A drawer that carries a microplate into a dispenser and brings it to the same place each time. Datum: x from the bay's middle, y rearward from the housing's middle, z from the bay's floor.
- Bay 86 wide, end at y 59, deck at z 3. Its walls are undercut 1.5 deep and 1.6 high up to y 58.
- In the end wall: a vee for an 8 mm round nose at (-25, 57.5), and magnets 10 x 2 x 3 at x -12 and 6, sunk 0.3.
- An M3 screw tip stands 3 high at (-32, -56), to stop the drawer after 95 of travel.
- Plate 127.76 x 85.48, up to 85.98 wide; seat at z 11, rear edge y 56, left edge x -45.74. Hold it with a few newtons each way.
- Doorway's right jamb leans in, from x 45 at z 0 to x 44.2 at z 17; needles pass at z 31.
- Pulled by thumb and finger, for which a cut-out 47 wide opens the middle of the bay's floor from the front to y -35. 150 a year.

The plate has to be pushed into one corner, so two edges get rigid fences and the other two get springs. With frame, rails and springs in one piece, PA12 powder printing suits 150 a year. It's printed flat, so the leaves bend within the layers.

The front leaf is 3 thick, 10 high and 34 long to the middle of its jaw. Bent 1.2 mm it presses with 3 x 1,700 x 22.5 x 1.2 / 34³ = 3.5 N. The side leaf, 3.6 x 6.7 and 33 long, gives about 4 N at 1.1 mm. That beats the friction at front and rear, 2 x 3.5 x 0.35 = 2.5 N. Jaws and side fences have sloped lead-ins.

Tongues 1.3 thick run under the bay's lips. A round nose and a flat pad set the home position, and two magnets hold it. The stop screw runs in a closed groove. The pull tab stands on a bridge of the rigid frame, so pulling never loads the front leaf.

CAD program (build123d, mm):

```python
"""Plate retainer. A drawer: a stiff frame that runs under the bay's lips. One leaf jaw presses the plate against the rear fences, another against the left ones, each with nearly 4 N.
Drawn out to its stop, it brings the plate's front half before the door, where the plate is taken by its sides and lifted over the jaw."""

import math
from build123d import *

DECK_Z = 14
PLATE_L, PLATE_W = 127.76, 85.48  # microplate footprint, ANSI/SLAS 1
BAY_W = 86
BAY_END = 59
BAY_Z = 11
UNDERCUT = 1.5
BAY_MAGNETS, BAY_MAGNET, MAGNET_SINK = (-12, 6), (10, 2, 3), 0.3  # from the bay's middle; face to face they hold the retainer home with 9 N
VEE_X, VEE_Y, VEE_NOSE_R, STOP_PAD = -25, 57.5, 4, (18, 24)  # the retainer's round nose seats in a vee, its pad on the bay's end
DRAWER_OUT = 95
OUT_STOP = (-32, -56)
REST_H, WEB_T, TONGUE_T, RETAINER_PLAY = 11, 1.6, 1.3, 0.25
BACKSTOP, BACKSTOP_FRONT, BACKSTOP_Z, BACKSTOP_RAMP = (-44, 28), 17, 5, 13
FRAME_T, CROSS_BARS, TONGUE_ENDS = 6, (-58, -10), (46, 26)
PLATE_X, FENCE_H, FENCE_T, FENCE_LAND = -3, 2.5, 3, 1.5
SIDE_FENCE_T, FENCE_PLAY = 2.5, 1.1  # the widest plate, 85.98, passes between the side fences of a print that is 0.25 narrow
REAR_FENCES, FRONT_FENCE, SIDE_FENCE = [(-41, -31), (15, 25)], (-58, -46), (40, 52)
LEAD_IN, JAW_ANGLE, FENCE_ANGLE, SLIT = 2, 25, 35, 0.8  # the angles count from upright
FRONT_RESTS, JAW_W, JAW_BITE, LEAF_CLEAR = [(-30, -24), (14, 22)], 6, 1.2, 0.5
SIDE_JAW, SIDE_BITE, SIDE_JAW_T, SIDE_LEAF_T, JAW_HEEL = (-10, 0), 1.1, 2.6, 3.6, 1
SIDE_LEAF_ROOT = -38  # the side jaw overcomes the friction of the front jaw and the rear fences
LEAF_ROOM, PULL_W, PULL_Y, PULL_R = 2.5, 30, -92, 7  # the pull tab stands on a bridge in front of the leaf, over the finger cut-out
PULL_Z, PULL_T, PULL_RIM, PULL_DISH = 12, 4.5, 2.5, 1  # dished for thumb and finger; it stays lower than the jaw
STOP_GROOVE = (4.2, 3.6)  # wide and deep, for the tip of the stop screw
BOW_SPAN, BOW_W = 59, 8
BOWS = [(-32, -21), (38.75, -3)]
UP = (0, 0, 1)
RIGHT = (1, 0, 0)
REAR = (0, 1, 0)
STAND = (Align.CENTER, Align.CENTER, Align.MIN)
CUT = Mode.SUBTRACT


def block(x0, x1, y0, y1, z0, z1, mode=Mode.ADD):
    with Locations((x0, y0, z0)):
        Box(x1 - x0, y1 - y0, z1 - z0, align=Align.MIN, mode=mode)


def patch(u0, u1, v0, v1, radius=0, mode=Mode.ADD):
    with Locations(((u0 + u1) / 2, (v0 + v1) / 2)):
        RectangleRounded(u1 - u0, v1 - v0, radius, mode=mode) if radius else Rectangle(u1 - u0, v1 - v0, mode=mode)


def round_off(sketch, radius, *corners):
    """Fillets the sketch's corners that lie nearest to the given points."""
    fillet([sketch.vertices().sort_by_distance((*corner, 0))[0] for corner in corners], radius)


def side_fence(face, out, ends, foot, angle, thick=SIDE_FENCE_T):
    """Bears on the plate's long side, and leads it in from above and from the front."""
    top = REST_H + FENCE_LAND + LEAD_IN / math.tan(math.radians(angle))
    with BuildPart() as fence:
        with BuildSketch(Plane.XZ.offset(-ends[0])):
            Polygon((face, foot), (face, REST_H + FENCE_LAND), (face + out * LEAD_IN, top), (face + out * thick, top), (face + out * thick, foot), align=None)
        extrude(amount=ends[1] - ends[0], dir=REAR)
        with BuildSketch(Plane.XY.offset(REST_H - LEAF_CLEAR)):
            Polygon((face, ends[0]), (face + out * LEAD_IN, ends[0]), (face, ends[0] + 2 * LEAD_IN), align=None)
        extrude(amount=top, dir=UP, mode=CUT)
    return fence.part


def pull_tab(root):
    """Pinched between thumb and finger, which its rim keeps from slipping off."""
    with BuildPart() as tab:
        with BuildSketch(Plane.XY.offset(PULL_Z)) as plan:
            patch(-PULL_W / 2, PULL_W / 2, PULL_Y, root)
            round_off(plan, PULL_R, (-PULL_W / 2, PULL_Y), (PULL_W / 2, PULL_Y))
        extrude(amount=PULL_T)
        for z in (PULL_Z, PULL_Z + PULL_T - PULL_DISH):
            with BuildSketch(Plane.XY.offset(z)):
                patch(PULL_RIM - PULL_W / 2, PULL_W / 2 - PULL_RIM, PULL_Y + PULL_RIM, root, PULL_R - PULL_RIM)
            extrude(amount=PULL_DISH, mode=CUT)
    return tab.part


half, bar, back = BAY_W / 2 - RETAINER_PLAY, BOW_W / 2, BAY_END - MAGNET_SINK
datum, edge, stop = PLATE_X - PLATE_W / 2, PLATE_X + PLATE_W / 2, BAY_END - FENCE_T
jaw, side_jaw = stop - PLATE_L + JAW_BITE, edge - SIDE_BITE
leaf, (front, middle), (left, right) = jaw - FENCE_T, CROSS_BARS, (x for x, _ in BOWS)
tip, root, body, above_lip = FRONT_RESTS[0][1] + SLIT, FRONT_RESTS[1][0], STOP_PAD[1], DECK_Z - BAY_Z + SLIT
jaw_top = REST_H + FENCE_LAND + LEAD_IN / math.tan(math.radians(JAW_ANGLE))
bridge, heel = leaf - LEAF_ROOM - FENCE_T, side_jaw + SIDE_JAW_T
with BuildPart() as retainer:
    with BuildSketch(Plane.XY.offset(BACKSTOP_Z)):  # backstop
        patch(*BACKSTOP, BACKSTOP_FRONT, BAY_END, 2.5)
    extrude(amount=REST_H - BACKSTOP_Z)
    fillet(retainer.edges().group_by(Axis.Z)[0], 2)
    block(-half, body, 26, back, 0, BACKSTOP_Z + 2)
    block(-half, body, -5, 26, 0, WEB_T)
    block(-half, left, front - bar, 0, 0, WEB_T)
    with BuildSketch() as frame:
        patch(left - bar, left + bar, front, 30)
        patch(right - bar, right + bar, front, middle + bar)
        patch(left - bar, right + bar, front - bar, front + bar)
        patch(body - BOW_W, right, middle - bar, middle + bar)
        patch(body - BOW_W, body, middle, 30)
        round_off(frame, 3, (left + bar, front + bar), (right - bar, front + bar), (right - bar, middle - bar), (body, middle + bar), (body - BOW_W, middle - bar))
    extrude(amount=FRAME_T)
    with BuildSketch(Plane.YZ.offset(left - bar), Plane.YZ.offset(body - BOW_W)):  # ramps lift the plate's skirt onto the backstop
        Polygon((BACKSTOP_FRONT - BACKSTOP_RAMP, FRAME_T), (BACKSTOP_FRONT + 3, FRAME_T), (BACKSTOP_FRONT + 3, REST_H), (BACKSTOP_FRONT, REST_H), align=None)
    extrude(amount=BOW_W, dir=RIGHT)
    for x, y in BOWS:  # arched ribs, which run forward as level rails
        with BuildSketch(Plane.YZ.offset(x - bar)):
            with Locations((y, 0)):
                Ellipse(BOW_SPAN / 2, REST_H)
                Rectangle(2 * BOW_SPAN, 2 * REST_H, align=(Align.CENTER, Align.MAX), mode=CUT)
            patch(front - bar, y, 0, REST_H)
        extrude(amount=BOW_W)
    for out, end in zip((-1, 1), TONGUE_ENDS):
        with BuildSketch():
            Polygon((out * half, front - bar), (out * (half + UNDERCUT), front - bar), (out * (half + UNDERCUT), end - 2 * UNDERCUT), (out * half, end), align=None)
        extrude(amount=TONGUE_T, dir=UP)
    for x0, x1 in FRONT_RESTS:  # they lie under the plate's front skirt, and lead the pull past the leaf into the frame
        with BuildSketch(Plane.YZ.offset(x0)):
            Polygon((leaf, 0), (front + bar, 0), (front + bar, REST_H), (bridge, REST_H), (bridge, BACKSTOP_Z), align=None)
        extrude(amount=x1 - x0, dir=RIGHT)
    block(FRONT_RESTS[0][0], FRONT_RESTS[1][1], bridge, bridge + FENCE_T, BACKSTOP_Z, PULL_Z + PULL_T)
    add(pull_tab(bridge))
    with BuildSketch(Plane.XY.offset(LEAF_CLEAR)) as spring:  # front leaf, clear of floor and plate
        patch(tip, root, leaf, jaw)
        patch(*FRONT_RESTS[1], leaf, front)
        round_off(spring, 2.5, (root, jaw))
    extrude(amount=REST_H - 2 * LEAF_CLEAR)
    with BuildSketch(Plane.YZ.offset(tip)):  # its jaw
        Polygon((leaf, LEAF_CLEAR), (jaw, LEAF_CLEAR), (jaw, REST_H + FENCE_LAND), (jaw - LEAD_IN, jaw_top), (leaf, jaw_top), align=None)
    extrude(amount=JAW_W)
    block(heel - SIDE_LEAF_T - SLIT, half, SIDE_LEAF_ROOT, SIDE_JAW[1] + SLIT, above_lip - SLIT, REST_H, CUT)  # side leaf, slit from the right rib
    block(heel - SIDE_LEAF_T, heel, SIDE_LEAF_ROOT, SIDE_JAW[1], above_lip, REST_H - LEAF_CLEAR)
    add(side_fence(side_jaw, 1, SIDE_JAW, above_lip, FENCE_ANGLE, SIDE_JAW_T))
    with BuildSketch(Plane.XY.offset(above_lip)):  # its heel is eased, and can't butt on the door's jamb
        Polygon((heel, SIDE_JAW[1] - 3 * JAW_HEEL), (heel, SIDE_JAW[1]), (heel - JAW_HEEL, SIDE_JAW[1]), align=None)
    extrude(amount=jaw_top, dir=UP, mode=CUT)
    for x0, x1 in REAR_FENCES:  # fences round the plate's skirt
        block(x0, x1, stop, BAY_END, REST_H, REST_H + FENCE_H)
    for ends, angle in ((FRONT_FENCE, JAW_ANGLE), (SIDE_FENCE, FENCE_ANGLE)):
        block(datum, left, *ends, BACKSTOP_Z, REST_H)
        add(side_fence(datum, -1, ends, BACKSTOP_Z, angle))
    add(side_fence(edge + FENCE_PLAY, 1, FRONT_FENCE, BACKSTOP_Z, JAW_ANGLE))
    with Locations((VEE_X, VEE_Y, 0)):
        Cylinder(VEE_NOSE_R, above_lip, align=STAND)
    block(*STOP_PAD, back, BAY_END, 0, above_lip)
    with BuildSketch():  # the groove's rear end meets the M3 stop screw
        patch(OUT_STOP[0] - STOP_GROOVE[0] / 2, OUT_STOP[0] + STOP_GROOVE[0] / 2, OUT_STOP[1] - 3, OUT_STOP[1] + DRAWER_OUT + 3 / 2)
    extrude(amount=STOP_GROOVE[1], mode=CUT)
    with Locations(*[(x, back - BAY_MAGNET[1] / 2, 0) for x in BAY_MAGNETS]):
        Box(BAY_MAGNET[0] + 0.4, BAY_MAGNET[1], BAY_MAGNET[2] + 0.1, align=STAND, mode=CUT)

result = retainer.part
```
